Two lower links, one a side, carry and lock the lifting platform of a pipe crawler, 120 a year in all. From the fixed pivot along the link: a flanged bush of 10 mm outside diameter and 10 mm overall length at 0, an M8 clamp bolt at 60 mm, the M5-threaded end of a cross bar at 135 mm, and a second such bush at 250 mm. The bushes turn on shoulder screws with 10 mm shoulders.

The link swings through 60°. A parallel upper link comes as near as 30 mm, centre line to centre line. The clamp bolt holds the link against a quadrant and must turn freely in it. If the other clamp slips, this link alone holds 100 N at its far pivot. It is exposed to sewer water and knocks.

A flat bar with four holes is enough, since every neighbour lies against one of its faces. It is laser-cut from 8 mm stainless 304, which stands sewer water uncoated once tumbled and passivated; the pivot holes are reamed to 10 mm for the bushes. The clamp hole is cut undersize and drilled to 8.1 mm, since a laser does not reliably leave 0.1 mm of play through 8 mm of steel.

Eight millimetres leaves the bush, with its 1 mm flange, slightly proud, so the shoulder screw tightens without gripping the link. The link is 17 mm deep with round ends, which leaves 13 mm to a neighbour of the same depth.

The weakest loaded section is at the clamp hole, 8.1 mm wide for a free M8 bolt. There 100 N × 190 mm = 19 N m acts on 8 × (17³ − 8.1³) / 12 = 2,920 mm⁴, which gives 55 MPa, about a quarter of the yield strength. The cross bar's screw passes through a 5.5 mm hole.

The model, in FreeCAD:

```python
"""Lower link."""

import FreeCAD as App
import Part
from FreeCAD import Vector

UP = Vector(0, 0, 1)
CLEARANCE = {3: 3.4, 4: 4.5, 5: 5.5, 6: 6.6, 8: 9}
LINK_L = 250
LINK_H = 17
LINK_T = 8
CLAMP_R = 60
CLAMP_BORE = 8.1
BUSH_D = 10
CROSS_BAR_AT = 135


def holes(shape, points, way, d, depth):
    """Flat holes into the face that looks along way."""
    for point in points:
        shape = shape.cut(Part.makeCylinder(d / 2, depth, Vector(*point), way * -1))
    return shape


def link_outline():
    r = LINK_H / 2
    edges = [
        Part.LineSegment(Vector(0, -r, 0), Vector(LINK_L, -r, 0)).toShape(),
        Part.Arc(Vector(LINK_L, -r, 0), Vector(LINK_L + r, 0, 0), Vector(LINK_L, r, 0)).toShape(),
        Part.LineSegment(Vector(LINK_L, r, 0), Vector(0, r, 0)).toShape(),
        Part.Arc(Vector(0, r, 0), Vector(-r, 0, 0), Vector(0, -r, 0)).toShape(),
    ]
    return Part.Face(Part.Wire(edges))


def plain_link():
    link = link_outline().extrude(UP * LINK_T)
    return holes(link, [(0, 0, LINK_T), (LINK_L, 0, LINK_T)], UP, BUSH_D, LINK_T)


link = plain_link()
link = holes(link, [(CLAMP_R, 0, LINK_T)], UP, CLAMP_BORE, LINK_T)
link = holes(link, [(CROSS_BAR_AT, 0, LINK_T)], UP, CLEARANCE[5], LINK_T)

result = link
Part.show(result)
```
